A shaking platform inside a humid incubator stands on four uprights, each wrapped in a rubber bellows. Needed: the piece at the top of each upright that carries the platform and closes the bellows. 2,400 a year.

- Upright: a 20 mm bar with a shoulder 22 mm below the platform's underside. Above it stands a spigot of 15.93 mm, ending 0.3 mm short of the platform.
- An O-ring of 1.5 mm cord sits on the spigot, 12 mm above the shoulder, in a groove of 13.6 mm root diameter.
- Platform: flat. An M6 screw into the spigot pulls it down on this part.
- Bellows: a cuff of 76 mm bore, 12 mm high, its middle 11 mm below the platform.
- Load: about 50 N of weight and 110 N sideways, which turns with the orbit; tipping comes on top.
- It circles at 12.7 mm radius and up to 400 rpm, so each kilogram pulls 22 N on the drive.
- Humid air, 70% ethanol, 120 °C dry heat.

Everything here shakes, so weight counts. The disc has 95 cm³: 0.26 kg in aluminium, against 0.75 kg in steel. Over four uprights that saves 2 kg, or 44 N of shaking force at 400 rpm.

It is turned from bar, 76 mm across for the cuff and 22 mm high. The spigot ends 0.3 mm lower, so the screw clamps platform, cap and shoulder together with no gap. The full 76 mm face spreads the load under the platform; below it, the upright's 20 mm shoulder takes it up.

The bore is 16 mm, which centres the cap on the spigot with 0.07 mm of play. It squeezes the O-ring from 1.5 to 1.2 mm, a fifth. This stops wet air that gets past the platform's screw from running down inside the bellows.

A chamfer at the lower end opens the bore to 17.2 mm. The free O-ring measures 16.6 mm, so the cap slides over it without cutting it.

CAD program (CadQuery, mm):

```python
"""Bellows cap, drawn upside down: z = 0 is the face under the platform, z = 22 the lower end on the upright's shoulder."""

import cadquery as cq

CAP_BORE = 16
CAP_LEAD = (0.6, 1.5)
CUFF_D = 76
SEAT_H = 22

r, (wide, deep) = CAP_BORE / 2, CAP_LEAD

result = (
    cq.Workplane("XZ")
    .polyline(
        [
            (r, 0),
            (CUFF_D / 2, 0),
            (CUFF_D / 2, SEAT_H),
            (r + wide, SEAT_H),
            (r, SEAT_H - deep),
        ]
    )
    .close()
    .revolve(360, (0, 0, 0), (0, 1, 0))
)
```
